When a chamber's safety valve opens at 3.4 bar, this line leads the gas to an exhaust pipe. Both ends sit 12 mm deep in compression fittings for 12.7 mm tube. With the lower end as origin and that fitting facing up, the upper end lies at x -197, y 350, z 557 mm, and enters the valve along -x. A clip holds the line 347 mm above its lower end. At worst 550 L/min of warm nitrogen or forming gas must pass without much back pressure. Thirty are needed a year.

Copper tube suits the compression fittings, bends cold and takes warm gas, which a plastic hose might not. The wall is 1 mm, so the bore is 10.7 mm.

The line runs straight up past its clip, then forward, then across to the valve. Two bends are enough, and both ends meet their fittings squarely. Each bend has a 40 mm radius, about three diameters. That leaves 157 mm of straight tube at the valve and more at the lower end, plenty for nut and ferrule. The developed length is 1070 mm.

At 550 L/min the gas moves at about 100 m/s and loses some 0.15 bar on the way, little against the valve's 3.4 bar.

CAD program (build123d, mm):

```python
"""Relief pipe. From its lower end up, forward and across to the relief valve."""

from build123d import *

X, Y, Z = Vector(1, 0, 0), Vector(0, 1, 0), Vector(0, 0, 1)
CUT = Mode.SUBTRACT
ENGAGE = 10
ENGAGE_HALF = 13
CHAMBER_X, CHAMBER_Y, SEAL_Z = -247, 560, 1075
CHAMBER_H = 150
RELIEF_PORT = (40, -150)
PORT_Z, PORT_PITCH, RISER_Y = 159, 52.5, 60
WATER_OUT_X = -350
*GAS_X, NITROGEN_X, AIR_X, PROCESS_X, PUMP_OUT_X = (WATER_OUT_X + k * PORT_PITCH for k in range(1, 8))
LONG_NIPPLE = 80
SOCKET_DEEP = 12
BRONZE_TEE_L = 56
BRONZE_BRANCH = 26
BRONZE_NIPPLE = 45
BRONZE_UP = 23
RELIEF_D, RELIEF_WALL, RELIEF_BEND, RELIEF_REACH, RELIEF_UP, RELIEF_DROP, RELIEF_OUT = 12.7, 1, 40, 21, 36, 55, 34
SAMPLE_TURN = -35
FLIP = Rot(180, 0, 0)
CHAMBER = Pos(CHAMBER_X, CHAMBER_Y, SEAL_Z)


def raised(places, z):
    return [place * Pos(0, 0, z) for place in places]


def under(*ports):
    """Mouths in the chamber's underside, looking down."""
    return [CHAMBER * Pos(x, y, -CHAMBER_H) * FLIP for x, y in ports]


def nippled(mouths, length):
    """Where the next fitting begins, on a nipple of that length."""
    return raised(mouths, length - 2 * ENGAGE)


def square_run(start, end, ways):
    """Corners of a pipe that runs along each axis in turn, from its first end."""
    points = [Vector()]
    for way in ways:
        points.append(points[-1] + way * (end - start).dot(way))
    return points


RELIEF_VALVE = nippled(under(RELIEF_PORT), LONG_NIPPLE)[0]
BRONZE_GAP = BRONZE_NIPPLE - 2 * ENGAGE_HALF
BRONZE_MOUTHS = [Pos(PROCESS_X, RISER_Y, PORT_Z + BRONZE_UP + k * (BRONZE_GAP + BRONZE_TEE_L)) for k in range(3)]
BRONZE_TEES = [tee * Rot(0, 0, turn) for tee, turn in zip(raised(BRONZE_MOUTHS, BRONZE_GAP + BRONZE_TEE_L / 2), (0, SAMPLE_TURN))]
RELIEF_ELBOW = BRONZE_TEES[0] * Pos(BRONZE_BRANCH, 0, 0)
RELIEF_PIPE = [(RELIEF_ELBOW * Pos(RELIEF_REACH, 0, RELIEF_UP - SOCKET_DEEP)).position, (RELIEF_VALVE * Pos(RELIEF_OUT - SOCKET_DEEP, 0, RELIEF_DROP)).position]
RELIEF_RUN = square_run(*RELIEF_PIPE, (Z, Y, X))
points = RELIEF_RUN
radius = RELIEF_BEND
d = RELIEF_D
wall = RELIEF_WALL

with BuildPart() as pipe:
    with BuildLine():
        FilletPolyline(*points, radius=radius)
    with BuildSketch(Plane(points[0], z_dir=Vector(points[1]) - Vector(points[0]))):
        Circle(d / 2)
        Circle(d / 2 - wall, mode=CUT)
    sweep()

result = pipe.part
```
